This block ends the right-hand guides of a scanning bridge at the front of a water basin. Count x outward from the lead screw's axis, z up from the basin's underside, and y backward from 150 mm behind the basin's front.

- Two 10 mm rods end at y 20: a plain one at x -20, z 29, and one tapped M5 in its end at x -5, z 41.
- The screw's 6 mm journal turns at x 0, z 73 in a sleeve bush, 8 mm outside and 10 long, ending at y 40.
- Below lies a bar, top at z 19, with M4 holes at x 4, y 10 and 30.
- A buffer on the lower rod rests on the block at y 40.
- Moving parts pass at x -32, and above z 80 at x -26. The basin wall is at x 18.

The rods bring 35 N of weight and must not tilt at their ends, and the bridge can push the buffer with 150 N. The block lives in fresh water in a 0.35 T field. We need 40 a year.

The rods must stay parallel and act as clamped, so their seats are 20 mm deep and bored from the same face as the bush's seat. Aluminium 6061-T6, milled and anodised, suits the field and the water.

The tapped rod is pulled in by an M5 screw from the front, its head sunk 6 mm. The plain rod has no thread, so an M3 set screw from below locks it, and the bar then covers that hole. Two M4 threads in the underside take the bar's screws.

The section follows the passing parts. Below z 50 the block reaches x -30, which leaves 5 mm of metal beside the lower rod and 2 mm to what moves past. Above that it steps back to x -24, again 2 mm clear. The outer face at x 14 stays 4 mm off the basin wall.

CAD program (CadQuery, mm):

```python
"""Front block right."""

import cadquery as cq

PITCH = {2: 0.4, 2.5: 0.45, 3: 0.5, 4: 0.7, 5: 0.8, 6: 1, 6.35: 1.27, 8: 1, 16: 1}
CLEAR = {2: 2.4, 2.5: 2.9, 3: 3.4, 4: 4.5, 5: 5.5}
HEAD_ROOM = {2.5: 5, 3: 6.5, 4: 8, 5: 10}
LEAD_IN = 0.4
FLOOR_T = 15
SIDE_OUT = 14
SCREW_Z = 73
ROD, ROD_SEAT, GUIDE, TIE = 10, 20, (-20, 29), (-5, 41)
ROD_LOCK = 3
BAR_T = 4
BAR_SCREWS = [(4, 10), (4, 30)]
BLOCK_Z = FLOOR_T + BAR_T
BLOCK_STEP = 50
FRONT_L = 40
FRONT_IN = -24
FRONT_TOP = 89
END_BUSH = (6, 8, 10)
FRONT_STEP_IN = -30  # 2 clear of the parts that pass at x -32
TIE_SINK_FRONT = 6

FRONT_LOCK = (GUIDE[0], FRONT_L - ROD_SEAT / 2)

# Workplanes on the outer faces, normals pointing out of the block
underside = cq.Workplane("YX", origin=(0, 0, BLOCK_Z))  # local (y, x)
back = cq.Workplane("ZX", origin=(0, FRONT_L, 0))  # local (z, x)
front = cq.Workplane("XZ")  # local (x, z)


def tapped(body, points, size, screw_depth):
    """A blind thread, with room for the tap under the screw's tip."""
    run_out = 1.6 * PITCH[size]
    return body.pushPoints(points).cboreHole(
        size - PITCH[size], size, screw_depth + run_out, depth=screw_depth + 2 * run_out
    )


def seat(body, points, d, depth):
    return body.pushPoints(points).cskHole(d, d + 2 * LEAD_IN, 90, depth=depth)


part = (
    cq.Workplane("XZ")
    .polyline([
        (FRONT_STEP_IN, BLOCK_Z),
        (SIDE_OUT, BLOCK_Z),
        (SIDE_OUT, FRONT_TOP),
        (FRONT_IN, FRONT_TOP),
        (FRONT_IN, BLOCK_STEP),
        (FRONT_STEP_IN, BLOCK_STEP),
    ])
    .close()
    .extrude(-FRONT_L)
)
part = tapped(part.copyWorkplane(underside), [(y, x) for x, y in BAR_SCREWS], 4, 8)
part = seat(part.copyWorkplane(back), [(z, x) for x, z in (GUIDE, TIE)], ROD, ROD_SEAT)
part = (
    part.copyWorkplane(underside)
    .pushPoints([(FRONT_LOCK[1], FRONT_LOCK[0])])
    .hole(ROD_LOCK, GUIDE[1] - BLOCK_Z)
)
part = seat(part.copyWorkplane(back), [(SCREW_Z, 0)], END_BUSH[1], END_BUSH[2] + 3)
part = (
    part.copyWorkplane(front)
    .pushPoints([TIE])
    .cboreHole(CLEAR[5], HEAD_ROOM[5], TIE_SINK_FRONT, depth=FRONT_L - ROD_SEAT)
)

result = part
```
